- Base of a warehouse robot's welded chassis, and lower flange of two girders that carry 10.6 kN.
- Datum: plate centre, x along the robot. Underside 27 mm above the floor.
- Girders: 10 mm webs, inner faces at y ±190.
- Body outline: half length 568, half width 405, end radius 760, corner radius 130. A tube stands 14 inside it at the ends; a bumper is bonded to tube and plate.
- Side skirts: inner faces at y ±408, |x| 90 to 278.
- Drive wheels: 180 diameter, axle at x 0, 90 above the floor, moving ±9. Their carriers, with screw heads, reach down to the plate from |y| 309 outward.
- Casters at (±390, ±272), sweeping radius 67. The front pair, at x -390, tilts up to 2.5° with the wheel carriers, which carries their sweep up to 2 further along x at the plate.
- Stop posts for the carriers stand on the plate at (128, ±327), each held by an M10 screw from below.
- Scanner above the front end: its three M4 screws, at (-498, ±20) and (-480, 0), go in from below through the plate.
- Camera with 46 mm ring light looks down at the centre. Charge block 36 x 64 at (-80, -2).
- Guide column spigots, 39.4 diameter, at (316, -169) and (-205, 169).
- Electronics and cable saddles fixed from above by 12 M3 and 24 M4 screws.
- Dry halls; 1,500 a year.

This is one flat sheet full of openings, so I laser-cut it from 6 mm S355, which welds well to the webs. Six millimetres also gives an M4 thread one and a half diameters, so the electronics need no nuts underneath.

At the ends the edge runs 6 mm inside the body outline. That leaves an 8 mm shelf outside the tube for the bumper's bond. Along the sides the plate widens to y ±408 to meet the skirts.

The wheel openings are 180 mm long and start at y 306, 3 mm clear of the carriers' screw heads. With the axle at its lowest the wheel is 152 mm long at the plate's top face, so about 13 mm stays free at each end. Each caster gets a 143 mm hole, 4 mm clear of its sweep; at the front about 2.5 mm is left when the carrier tilts fully.

The camera looks through a 60 mm square, and the charge block has 0.5 mm all round. The column holes are 40 mm, an easy fit for the spigots before welding.

CAD program (FreeCAD, mm):

```python
"""Floor plate."""

import math
import FreeCAD as App
import Part
from FreeCAD import Vector

BODY = (568, 405, 760, 130)
SCANNER_X = 498
FLOOR_Z = 27
SKIRT_X = (90, 278)
SKIRT_Y = 412
SKIRT_T = 4
SHELF_INSET = -6  # the floor plate runs out under the bumper
FLOOR_T = 6
BED_Z = FLOOR_Z + FLOOR_T
WEB_Y = 190
CASTER_X = 390
CASTER_Y = 272
CASTER_ROOM = 143
BAR_X = (-134, 270)
BAR_TOP = 125
ROCKER_Y = 327
TAIL_X = 128
COLUMN_FLAT = 21
COLUMN_HOLE = 40
GUIDES = ((316, COLUMN_FLAT - WEB_Y), (-205, WEB_Y - COLUMN_FLAT))
DRIVE, DRIVES_AT = (68, 140, 40), ((-190, -25), (334, 100))
RESISTOR, RESISTOR_AT = (66, 28, 24), (212, 146)
COMPUTER, COMPUTER_AT = (88, 120, 44), (443, -76)
CONTROL_BOARD, CONTROL_AT = (96, 176), (438, 92)
FUSE_BOARD, FUSE_AT = (162, 100), (-32, 104)
CHARGER, CHARGER_AT = (36, 64, 26), (-80, -2)
BRIDGE_FOOT = 60
SADDLES = {"left motor": (BAR_X[0], -68, BAR_TOP, 0, 12.5), "right motor": (BAR_X[0], 18, BAR_TOP, 0, 12.5), "home switch": (BAR_X[1], 72, BAR_TOP, 90, 3.2),
           "left encoder": (74, -28, BED_Z, 55, 5), "right encoder": (78, 8, BED_Z, -50, 5)}  # x, y, height of the seat, heading, diameter of the bundle
FAR = 700


def polar(radius, angle, centre=(0, 0)):
    return centre[0] + radius * math.cos(math.radians(angle)), centre[1] + radius * math.sin(math.radians(angle))


def corners_of(size, centre=(0, 0)):
    return [(centre[0] + a * size[0] / 2, centre[1] + b * size[1] / 2) for a in (-1, 1) for b in (-1, 1)]


def corner(plan=BODY):
    """The centre of the corner arc, and the angle at which it meets the end arc."""
    half_length, half_width, end_r, corner_r = plan
    angle = math.degrees(math.asin((half_width - corner_r) / (end_r - corner_r)))
    return polar(end_r - corner_r, angle, (half_length - end_r, 0)), angle


def end_path(inset, start=0, plan=BODY):
    """One end of the outline, from x = start on the -y side round to the +y side."""
    centre, angle = corner(plan)
    radius, side = plan[3] + inset, plan[1] + inset
    (mx, my), (jx, jy) = polar(radius, (90 + angle) / 2, centre), polar(radius, angle, centre)
    return [Part.LineSegment(Vector(start, -side, 0), Vector(centre[0], -side, 0)).toShape(),
            Part.Arc(Vector(centre[0], -side, 0), Vector(mx, -my, 0), Vector(jx, -jy, 0)).toShape(),
            Part.Arc(Vector(jx, -jy, 0), Vector(plan[0] + inset, 0, 0), Vector(jx, jy, 0)).toShape(),
            Part.Arc(Vector(jx, jy, 0), Vector(mx, my, 0), Vector(centre[0], side, 0)).toShape()]


def outline(inset=0, plan=BODY):
    half = end_path(inset, -corner(plan)[0][0], plan)
    return Part.Wire(half + [edge.rotated(Vector(0, 0, 0), Vector(0, 0, 1), 180) for edge in half])


def holes(points, diameter, z0=-FAR, z1=FAR):
    return [Part.makeCylinder(diameter / 2, z1 - z0, Vector(x, y, z0)) for x, y in points]


def window(length, width, radius, centre=(0, 0)):
    """A cutter with rounded upright edges, right through the plate."""
    box = Part.makeBox(length, width, FLOOR_T + 2, Vector(centre[0] - length / 2, centre[1] - width / 2, -1))
    upright = [e for e in box.Edges if e.BoundBox.ZLength > FLOOR_T]
    return box.makeFillet(radius, upright)


CLEARANCE = {3: 3.4, 4: 4.5, 5: 5.5, 6: 6.6, 8: 9, 10: 11}  # ISO 273
CASTERS = corners_of((2 * CASTER_X, 2 * CASTER_Y))
SCANNER_HOLES = [(0, -20), (0, 20), (-18, 0)]
BRIDGE_SCREWS = corners_of((2 * BRIDGE_FOOT - 14, 40))
RESISTOR_SCREWS = corners_of((RESISTOR[0] - 30, RESISTOR[1] + 10), RESISTOR_AT)
DRIVE_SCREWS = [corners_of((DRIVE[0] - 20, DRIVE[1] + 10), at) for at in DRIVES_AT]
COMPUTER_SCREWS = corners_of((COMPUTER[0] - 20, COMPUTER[1] + 10), COMPUTER_AT)
CONTROL_SCREWS = corners_of((CONTROL_BOARD[0] - 10, CONTROL_BOARD[1] - 10), CONTROL_AT) + corners_of((CONTROL_BOARD[0] - 10, 0), CONTROL_AT)[::2]
FUSE_SCREWS = corners_of((FUSE_BOARD[0] - 10, FUSE_BOARD[1] - 10), FUSE_AT) + corners_of((0, FUSE_BOARD[1] - 10), FUSE_AT)[:2]
CHARGER_SCREWS = corners_of((0, CHARGER[1] + 16), CHARGER_AT)[:2]
STOP_POSTS = [(TAIL_X, s * ROCKER_Y) for s in (-1, 1)]
SADDLE_SCREWS = [(x, y) for x, y, z, *_ in SADDLES.values() if z == BED_Z]
FLOOR_TAPS = {3: CONTROL_SCREWS + FUSE_SCREWS, 4: BRIDGE_SCREWS + DRIVE_SCREWS[0] + DRIVE_SCREWS[1] + COMPUTER_SCREWS + CHARGER_SCREWS + RESISTOR_SCREWS + SADDLE_SCREWS}

plate = Part.Face(outline(SHELF_INSET)).extrude(Vector(0, 0, FLOOR_T))
half_width = SKIRT_Y - SKIRT_T
middle = Part.makeBox(2 * SKIRT_X[1], 2 * half_width, FLOOR_T, Vector(-SKIRT_X[1], -half_width, 0))
plate = plate.fuse(middle).removeSplitter()

cutters = [window(2 * SKIRT_X[0], 2 * (BODY[1] - 306), 30, (0, y)) for y in (-BODY[1], BODY[1])]
cutters += holes(CASTERS, CASTER_ROOM)
cutters.append(window(60, 60, 8))  # the floor camera looks through here
cutters.append(window(CHARGER[0] + 1, CHARGER[1] + 1, 3, CHARGER_AT))
cutters += holes(GUIDES, COLUMN_HOLE)
cutters += holes(STOP_POSTS, CLEARANCE[10])
cutters += holes([(-SCANNER_X - x, y) for x, y in SCANNER_HOLES], 8)  # a key reaches the scanner's screws through these
for thread, points in FLOOR_TAPS.items():
    cutters += holes(points, thread)

result = plate.cut(cutters).removeSplitter()
Part.show(result)
```
